- Carries the thumb's push and pull to a rubber piston in a disposable syringe.
- Datum: the piston's rear face, with the piston fully home. "Ahead" is toward the nozzle.
- Piston socket: 10.8 mm bore from 2.8 to 6.0 mm ahead, reached through an 8.4 mm throat. The rubber should be stretched about 0.1 mm a side. Its rear sealing rib lies 3.1 to 3.8 mm ahead and needs backing.
- Cylinder: 15.0 mm bore that must not be scratched. A rounded bead, 14.5 mm clear, has its crest 73.1 mm behind the datum; the mouth is at 75.9 mm.
- The rod must catch on that bead against a 40 N pull, yet push in past it once.
- The thumb face stands at least 12.5 mm beyond the mouth.
- Load: 100 N push, briefly, with the rod drawn out 57 mm.
- Cheap and light: 20 million a year, sterilised once at 60 °C.

Buckling sizes the shaft. A cross of 1.0 mm ribs, 12.9 mm across, buckles near 215 N over the rod's 98 mm length, twice the thumb's push, and uses far less plastic than a solid bar. It is moulded in one piece in medical polypropylene, in a mould that parts along one pair of ribs; the other pair is drafted.

The head has two 11.0 mm buttons, which stretch the 10.8 mm socket by 0.1 mm a side. The rear one sits under the sealing rib and pulls on the rubber lip.

Behind the piston, a 14.8 mm disc overlaps the bead by 0.15 mm a side, little enough to be pushed past it. I expect it to hold to about 60 N, which needs a test. Two flats, 14.2 mm across, keep the parting line off the bore.

The thumb disc is 17.8 mm across and stands 16 mm beyond the mouth. The ribs narrow to 9.7 mm below it, leaving a rim to pull on. The rib corners there are the most stressed spot.

The model, in CadQuery:

```python
"""Plunger rod, thumb end up. Z = 0 is the nozzle's tip; the brief's datum, the rear face of the piston (here "stopper"), is at BACK_Z = 20.1."""

from math import radians, tan
import cadquery as cq

ZERO_Z = 12.6
BLEND = 0.3  # inside corners of the mouldings
STOPPER_L = 7.5
FACE_T = 1.5  # the piston's front wall, between its flat face and the rod's head
LIP_L = 2.8
BACK_Z = ZERO_Z + STOPPER_L
LENGTH = 112.0
THUMB_D, THUMB_T, THUMB_EDGE = 17.8, 1.6, 0.7
RIB_SPAN, WAIST_SPAN, RIB_T = 12.9, 9.7, 1.0
FLARE_Z, WAIST_Z = 89.0, 99.5
BACKING_W, BACKING_T, BACKING_EDGE = 14.2, 0.9, 0.2  # across two flats, which keep the parting line off the bore
BACKING_D = 14.8  # the rest of its rim catches on the bead; this and the bore hold to 0.05
BUTTON_D, BUTTON_T, BUTTON_EDGE = 11.0, 1.0, 0.3
NECK_D, PROP_D = 8.6, 10.0  # across the ribs behind and between the buttons
HEAD_Z, PULL_Z = ZERO_Z + FACE_T, BACK_Z - LIP_L  # where the head pushes the stopper's face and pulls its lip
DRAFT = 0.6  # degrees


def disc(d, thickness, z, edge):
    """A round-edged disc of the rod that stands on z, its faces drafted both ways from the parting plane XZ."""
    fall = d * tan(radians(DRAFT))
    rim = cq.Workplane("XY", origin=(0, 0, z - thickness)).circle(d / 2).extrude(3 * thickness)
    return (
        cq.Workplane("YZ")
        .polyline([(0, z), (0, z + thickness), (-d, z + thickness - fall), (-d, z + fall)])
        .close()
        .extrude(d, both=True)
        .intersect(rim)
        .edges("not %LINE")
        .fillet(edge)
        .mirror("XZ", union=True)
    )


buttons = [disc(BUTTON_D, BUTTON_T, z, BUTTON_EDGE) for z in (HEAD_Z, PULL_Z - BUTTON_T)]
backing, thumb = disc(BACKING_D, BACKING_T, BACK_Z, BACKING_EDGE), disc(THUMB_D, THUMB_T, LENGTH - THUMB_T, THUMB_EDGE)
head, bottom, top = PROP_D / 2, HEAD_Z + BUTTON_T / 2, LENGTH - THUMB_T / 2
in_button, in_backing = PULL_Z - BUTTON_T / 2, BACK_Z + BACKING_T / 2
rib_tip = RIB_T - 2 * RIB_SPAN * tan(radians(DRAFT))  # at RIB_SPAN from the axis, clear of the outline

# the cross; the ribs that stand along the pull are drafted
drafted_ribs = (
    cq.Workplane("XY")
    .polyline([(RIB_T / 2, 0), (rib_tip / 2, RIB_SPAN), (-rib_tip / 2, RIB_SPAN),
               (-RIB_T / 2, 0), (-rib_tip / 2, -RIB_SPAN), (rib_tip / 2, -RIB_SPAN)])
    .close()
    .extrude(LENGTH)
)
cross = (
    cq.Workplane("XY")
    .rect(2 * RIB_SPAN, RIB_T)
    .extrude(LENGTH)
    .union(drafted_ribs)
    .edges("|Z")
    .edges(cq.selectors.BoxSelector((-RIB_T, -RIB_T, 0), (RIB_T, RIB_T, LENGTH)))
    .fillet(BLEND)
)

rod = (
    cq.Workplane("XZ")  # outline of the ribs: head, neck, shaft and waist
    .polyline([(WAIST_SPAN / 2, WAIST_Z), (WAIST_SPAN / 2, top), (0, top), (0, bottom), (head, bottom), (head, in_button),
               (NECK_D / 2, in_button), (NECK_D / 2, in_backing), (RIB_SPAN / 2, in_backing), (RIB_SPAN / 2, FLARE_Z)])
    .spline([(WAIST_SPAN / 2, WAIST_Z)], tangents=[(0, 1), (0, 1)], includeCurrent=True)
    .close()
    .revolve(360, (0, 0), (0, 1))
    .intersect(cross)
)
for plate in (*buttons, backing):
    rod = rod.union(plate)
flats = cq.Workplane("XY").box(BACKING_W, THUMB_D, LENGTH, centered=(True, True, False))  # the backing disc's flats
rod = rod.intersect(flats).union(thumb)

result = rod
```
